The gearbox of a walk-behind transplanter hangs under the two frame rails, and this part joins it to the rail on each side. Take the gearbox's output axis as datum: the rail's flat underside is 43 mm above it and 25 mm wide. A 62 mm axle housing runs along the axis and must be able to enter from below as the frame is lowered on. The housing has an ear with two 11 mm holes for M10 bolts, 50 mm ahead of and behind the axis; 20 mm bolts pass through the 8 mm ear and 2 mm of shims. The rear wheels act far behind this joint, so one bolt can carry 5.5 kN vertically. We need 600 a year, for outdoor use in mud.

The housing has to come in from below, so the part is a plate with a slot open at the bottom. The slot is 63 mm wide, half a millimetre clear on each side. I cut it by laser from 10 mm S235, weld its top edge to the rail and paint it with the frame.

The thickness comes from the bolts: 20 mm less ear and shims leaves 10 mm, and tapping the plate M10 uses all of it and saves loose nuts in a tight place.

Each leg is about 38 mm wide at the bolt. With the hole taken out, 28 x 10 mm remains, so 5.5 kN gives 20 MPa of tension. The middle of the ear lies 4 + 2 + 5 = 11 mm beside the middle of the plate, so the same load also bends the leg sideways, with up to 60 N m. If the housing takes none of that, it adds 130 MPa. The total of 150 MPa is still below the 235 MPa at which S235 yields. The top is 144 mm long, to spread the couple between the bolts along the weld. The lower corners are rounded to 10 mm.

CAD program (CadQuery, mm):

```python
"""Hanger."""

import cadquery as cq

OUTPUT = (405, 215)
HOUSING_D = 62
HOUSING_EARS = [(50, 0), (-50, 0)]
RAIL_Z = 258

top = RAIL_Z - OUTPUT[1]
thick = 10

hanger = (
    cq.Workplane("XY")
    .polyline([(-72, top), (-68, -20), (68, -20), (72, top)])
    .close()
    .extrude(thick)
    .edges("|Z")
    .edges("<Y")
    .fillet(10)
    .pushPoints([(0, -20)])
    .slot2D(40 + HOUSING_D + 1, HOUSING_D + 1, 90)
    .cutBlind(thick)
    .pushPoints(HOUSING_EARS)
    .circle(10 / 2)
    .cutBlind(thick)
)

result = hanger
```
